Each power door of a small robot is steered by a link. This post stands on a steel plate and holds the link's fixed pivot.

- Plate: 3 mm thick, with three 3.1 mm holes on a 19 mm circle round the pivot's axis; M3 x 8 screws come from below, and the holes locate the post
- Pivot: a shoulder screw with an 8 mm shoulder and an M6 thread 11 mm long. Its shoulder seats on the post, 16 mm above the plate
- The link's middle runs 20.6 mm above the plate
- Load: 50 N sideways from the link, in any direction, when a guest pulls at the door
- Room: 36 mm across
- The pivot must stay square to the plate, or the door's edge drops
- Four per robot, 8,000 a year

Squareness decides the shape: a short, wide post with two true faces. It's turned from 6061 aluminium bar in one set-up, top outward, so that the seat and the M6 thread are true to each other. The three M3 holes follow in a jig.

At 28 mm across, 3 mm of metal is left outside the M3 holes on their 19 mm circle, and 5 mm between them and the M6 thread. The height is the 16 mm that the pivot asks for. The M6 thread goes right through, so the 11 mm screw can't bottom. The M3 threads are 8 mm deep and take the 5 mm of screw that passes the plate.

The link's 50 N at 20.6 mm tilts the post with about 1 N m. Over a lever of some 23 mm that is 44 N in one small screw, which is little.

The model, in OpenSCAD:

```openscad
// Pivot post.

$fn = 96;

LINK_Z = 17;
HOUSING_THREAD = 8;
PIVOT_POST_D = 28;
PIVOT_POST_PCD = 19;
eps = 0.01;

PIVOT_POST_PROFILE = [
    [3, 0],
    [PIVOT_POST_D / 2 - 0.5, 0],
    [PIVOT_POST_D / 2, 0.5],
    [PIVOT_POST_D / 2, LINK_Z - 1.5],
    [PIVOT_POST_D / 2 - 0.5, LINK_Z - 1],
    [3, LINK_Z - 1]
];

// A blind hole from the bottom face up.
module hole(r, depth) {
    translate([0, 0, -eps])
        cylinder(r = r, h = depth + eps);
}

module post() {
    difference() {
        rotate_extrude()
            polygon(PIVOT_POST_PROFILE);  // tapped M6
        for (angle = [0, 120, 240])
            rotate([0, 0, angle])
                translate([PIVOT_POST_PCD / 2, 0, 0]) {
                    hole(1.5, HOUSING_THREAD);  // tapped M3
                    hole(1.25, HOUSING_THREAD + 1.5);
                }
    }
}

post();
```
